A camera boat carries a clear dome on a round ABS collar. This part joins the two and gives the dome a flat, watertight seat. Datum: the collar's axis and its top edge.

- Collar: 590 mm outside, 580 mm inside, square top edge.
- Dome: flange 530 mm across and 3 mm thick, hemisphere 484 mm inside. The opening below it must be at least 480 mm.
- Gasket: flat ring, 500 to 526 mm diameter, squeezed from 5 to 3.4 mm.
- Eight clips on a 276 mm radius, every 45° from 22.5°, and a turn button at −54°. The clips stand on this part out to a 295 mm radius. Each is held by an M4 screw that reaches 8.2 mm into this part.
- Spray and sun outside, electronics below: no water may pass the screws.
- 10 a year.

ABS lets the ring be solvent-cemented to the ABS collar. It drops 11 mm into the collar with 0.3 mm of radial gap for cement, and a 3 mm lip rests on the top edge, so height and level need no jig.

The clip screws lie outside the gasket, where water can stand. Their holes are therefore blind: 9.5 mm of full thread for 8.2 mm of screw, drilled 10.9 mm deep, which leaves a 3.1 mm floor in the 14 mm section.

Only the screws and the joint with the collar need that depth. Inside a 268 mm radius the ring is relieved from below to 6 mm, which still carries the gasket. The 484 mm bore matches the dome's inside.

Both steps open downwards, so the ring is routed from sheet with its good face down in one setting. The threads follow in a drilling jig.

Plain ABS grows brittle in the sun, which also reaches the bore through the clear dome. Once the ring is cemented in, its top, outer edge and bore therefore get a coat of UV-resistant paint made for ABS, with the threads masked. The gasket goes on when the paint has hardened.

The part in OpenSCAD (millimetres):

```openscad
/* Dome ring. It is let into the collar as far as its lip. The gasket lies on its ledge.
Once it is cemented in, its top, outer edge and bore are painted against the sun.
z = 0 is its underside; the collar's top edge is at z = 11. */

$fn = 96;
eps = 0.01;

COLLAR_R = 295;
COLLAR_T = 5;
RING_R = 297;
RING_BORE_R = 242;
RING_LIP = 3;
RING_T = 14;
RING_LEDGE_R = 268;
RING_LEDGE_T = 6;
RING_PILOT_R = COLLAR_R - COLLAR_T - 0.3;
RING_LEAD_IN = 1;
CLIPS = 8;
CLIP_R = 276;
CLIP_ANGLES = [for (k = [0 : CLIPS - 1]) (k + 0.5) * 360 / CLIPS];
CATCH_ANGLE = -54;

// A tapped hole down from z = 0 with so much full thread; a blind one is drilled two pitches deeper.
module tapped(size, pitch, depth) {
    translate([0, 0, -depth])
        cylinder(d = size, h = depth + eps);
    translate([0, 0, -depth - 2 * pitch])
        cylinder(d = size - pitch, h = depth + 2 * pitch + eps);
}

module ring_holes() {
    for (angle = concat(CLIP_ANGLES, [CATCH_ANGLE]))
        rotate([0, 0, angle])
            translate([CLIP_R, 0, RING_T])
                tapped(4, 0.7, 9.5);  // blind, for they lie outside the gasket
}

lip = RING_T - RING_LIP;
ledge = RING_T - RING_LEDGE_T;
section = [
    [RING_BORE_R, RING_T],
    [RING_R, RING_T],
    [RING_R, lip],
    [RING_PILOT_R, lip],
    [RING_PILOT_R, RING_LEAD_IN],
    [RING_PILOT_R - RING_LEAD_IN, 0],
    [RING_LEDGE_R, 0],
    [RING_LEDGE_R, ledge],
    [RING_BORE_R, ledge]
];

difference() {
    rotate_extrude($fn = 720)
        polygon(section);
    ring_holes();
}
```
